Two servo motors in a robot's elbow hang on a 12 mm aluminium plate, the bridge. It must stand parallel to a second aluminium plate, with a belt drive between them. Three of these parts hold the plates apart.

- Clear distance between the plates: 46 mm.
- Each plate has a seat for every part: 12 mm bore, 3.2 mm deep, with a 0.5 mm chamfer at the mouth. Facing seats are in line.
- An M8 screw runs through bridge and part into the second plate, with about 15 kN of preload.
- The bridge's edge comes as near as 11 mm to a seat's centre.
- Load: 3.7 kg for each motor, and a belt force of about 400 N along the plates.
- The belt's alignment depends on these parts. They are needed 300 times a year.

The seats can fix the position, so the screw has only to clamp. I turn the post from 6061 bar with a spigot at each end: 11.97 mm across and 3 mm high, which leaves 0.03 mm of play and 0.2 mm below the tip. The plates then rest on the shoulders, exactly 46 mm apart. That length is the one to hold tightly across a set of three, because it keeps the bridge parallel.

The body is 19.6 mm across and so stays inside the bridge's edge. With the chamfers taken off, each shoulder bears on about 139 mm². The preload gives 15,000 / 139 ≈ 108 MPa, which this alloy carries without setting.

An 8.5 mm bore clears the screw. The edges are chamfered 0.5 mm, so the spigots enter easily, and both ends are the same.

CAD program (FreeCAD, mm):

```python
"""Bridge post."""

import FreeCAD as App
import Part
from FreeCAD import Vector

HUB_PLAY = 0.03
LEAD_IN = 0.5
HOUSING_SECTIONS = [(-112, 100, 76, 316, 48), (-35, 106, 68, 325, 50), (105, 108, 68, 327, 52), (153, 108, 68, 323, 54)]
HOUSING_FRONT = HOUSING_SECTIONS[-1][0]
BRIDGE_X = 95
BRIDGE_T = 12
POST_D = 20
POST_SPIGOT = (12, 3)


def spin(profile):
    points = [Vector(r, 0, z) for r, z in profile]
    half = Part.Face(Part.makePolygon(points + points[:1]))
    return half.revolve(Vector(0, 0, 0), Vector(0, 0, 1), 360)


def spigoted(outer, bore, length, spigot, play):
    """The profile of a spacer that a spigot centres at each end."""
    r, high = (spigot[0] - play) / 2, spigot[1]
    foot = [(bore / 2, -high), (r - LEAD_IN, -high), (r, LEAD_IN - high), (r, 0), (outer / 2 - LEAD_IN, 0), (outer / 2, LEAD_IN)]
    return foot + [(radius, length - z) for radius, z in foot[::-1]]


BRIDGE_POST = spigoted(POST_D - 0.4, 8.5, HOUSING_FRONT - BRIDGE_X - BRIDGE_T, POST_SPIGOT, HUB_PLAY)

result = spin(BRIDGE_POST)
Part.show(result)
```
